The rotor belts of a flail mower are tightened by an arm that swings flat against a steel end plate. An M10 screw, parallel to the plate and 16 mm off its face, pushes a 16 mm pin on that arm. This part holds the screw, 38 mm from the pin's axis, and is fixed to the end plate. Pulleys turn 42 mm off the same face, so it must stay below them. Setting the belts puts about 1.5 kN along the screw, and a locknut then holds it. The place is under a guard, but dusty. One per machine, 300 a year.

The screw tries to bend the lug over at its foot: 1.5 kN x 16 mm = 24 N m. A foot 24 wide and 8 thick has a section modulus of 256 mm³, which gives 94 MPa in S235. At 5 mm it would be 240 MPa, beyond yield.

The same 8 mm gives the M10 thread its length, so no nut has to be welded on. The lug is laser-cut, then drilled and tapped, and its thread is masked when it is coated.

It stands 30 mm high, 12 short of the pulleys, with the two outer corners rounded to 6 mm. The straight edge is welded to the plate.

CAD program (CadQuery, mm):

```python
"""Jack lug. The origin is on the screw's axis, in the middle of the lug's thickness.

x runs along the screw and y out from the end plate, whose face is y = -16.
"""

import cadquery as cq

END_IN, END_T = 498, 8
END_OUT = END_IN + END_T
JACK_Y = 522
JACK_LUG_W = 24
TENSIONER_T = 8

foot, half = END_OUT - JACK_Y, JACK_LUG_W / 2
lug = (
    cq.Workplane("YZ")
    .polyline([(foot, -half), (14, -half), (14, half), (foot, half)])
    .close()
    .moveTo(0, 0)
    .circle(5)
    .extrude(TENSIONER_T / 2, both=True)
    .edges("|X and >Y")
    .fillet(6)
)

result = lug
```
